We need the floor of a mains-powered rack unit, 3,000 a year; positions are x from the centre line and y back from the front panel's face, in mm. It closes a frame with M3 threads at x -205.7, 108 and 205.7 by y 48, 148 and 248, at (-52, 140), and at x ±60 and ±180 by y 266, where it is also earthed; the case walls are at x ±213, the rear face at y 273, and the front panel's flange (x ±198) offers a ledge from y 14 to 18, 1.2 below the frame. Everything, with 2.4 screw heads and 0.4 washers, must stay within 4 below the frame; four 20 mm stick-on feet at (±188, 28 and 246) carry 4.5 kg, and air must reach a transformer at (153, 70) and regulators at x 118, y 170 to 220, through openings at most 1 wide, clear of insulating film over x 127 to 175, y 26 to 134 and x 152 to 200, y 149 to 257.

A flat sheet does this job: the frame supplies the stiffness, so the cover needs no folds. It is 0.8 mm DC01, punched and powder coated, with bare metal at the earthing screws. With head and washer that makes 3.6 of the 4 mm, and it weighs about 0.17 kg less than 1 mm sheet.

The front edge is cut back to y 14.5 between x ±199, so it lies 3.5 mm over the panel's ledge with 0.4 mm to spare. The front is then held without screws; the cover goes up slightly to the rear and slides forward. The sheet is 424.4 mm wide, which leaves 0.8 mm at each wall.

All 14 holes are 4 mm for M3 screws, so that position errors between frame and cover don't add up to a jam.

Two fields of 21 slots, 19 x 1 mm, lie beside the transformer and the regulators, clear of the films. They open about 790 mm². The frontmost slot is partly covered by a foot.

At y 28 the front feet reach to y 18, right against the end of the panel's flange. That leaves nothing for errors in sticking them on beforehand, when a foot too far forward would stop the cover from sliding home. So the front feet are stuck on last, with the cover screwed down, and each is pushed up against the flange's end, which sets it at y 28. The cover still comes off to the rear with its feet on, and goes back to where it sat; on another unit its front feet must be set anew.

The part in CadQuery (millimetres):

```python
"""Bottom cover."""

import cadquery as cq

BODY_W = 428
FLOOR_T = 0.8
SHEET = 1
WALL = BODY_W / 2 - SHEET
SIDE = WALL - 0.3  # the frame's outside leaves room for the coat and bends of the case walls
FLOAT_M3 = 4
BOTTOM_SLOTS, BOTTOM_VENTS = ((19, 1), 3, 21), [(132, 190), (186, 67)]  # 1 wide under the supply, IEC 62368-1
PANEL_T = 3
FLANGE_L = 396
TUCK_Y = 14.5
CHASSIS_Y = 24
REAR_Y = 272
RAIL_Y = (REAR_Y + CHASSIS_Y) / 2
RAIL_HOLE = 7
RAIL_X = SIDE - RAIL_HOLE
SINK_X = 118
SINK_HOLE = 10
RAILS_X = (-RAIL_X, SINK_X - SINK_HOLE, RAIL_X)
RAIL_FLOOR_Y = [RAIL_Y + y for y in (-100, 0, 100)]
REAR_FLOOR_X, REAR_FLOOR_Y = (-180, -60, 60, 180), REAR_Y - 6
BOARD_POST = (-52, 140)
FLOOR_SCREWS = [(x, y) for x in RAILS_X for y in RAIL_FLOOR_Y] + [BOARD_POST]
EARTHING_SCREWS = [(x, REAR_FLOOR_Y) for x in REAR_FLOOR_X]  # of the bottom cover
ON = (True, True, False)


def holes(places, d, t=SHEET):
    """Holes into a face."""
    return cq.Workplane("XY").pushPoints(places).circle(d / 2).extrude(t)


def vents(body, t, fields, size, pitch, count):
    for x, y in fields:
        slots = (
            cq.Workplane("XY", origin=(x, y, 0))
            .rarray(1, pitch, 1, count)
            .slot2D(*size)
            .extrude(t)
        )
        body = body.cut(slots)
    return body


front, back = PANEL_T + SHEET, REAR_Y + SHEET
cover = (
    cq.Workplane("XY", origin=(0, (front + back) / 2, 0))
    .box(2 * (WALL - FLOOR_T), back - front, FLOOR_T, centered=ON)
    .cut(cq.Workplane("XY").box(FLANGE_L + 2 * SHEET, 2 * TUCK_Y, FLOOR_T, centered=ON))
)
cover = vents(cover, FLOOR_T, BOTTOM_VENTS, *BOTTOM_SLOTS)
cover = cover.cut(holes(FLOOR_SCREWS + EARTHING_SCREWS, FLOAT_M3))

result = cover
```
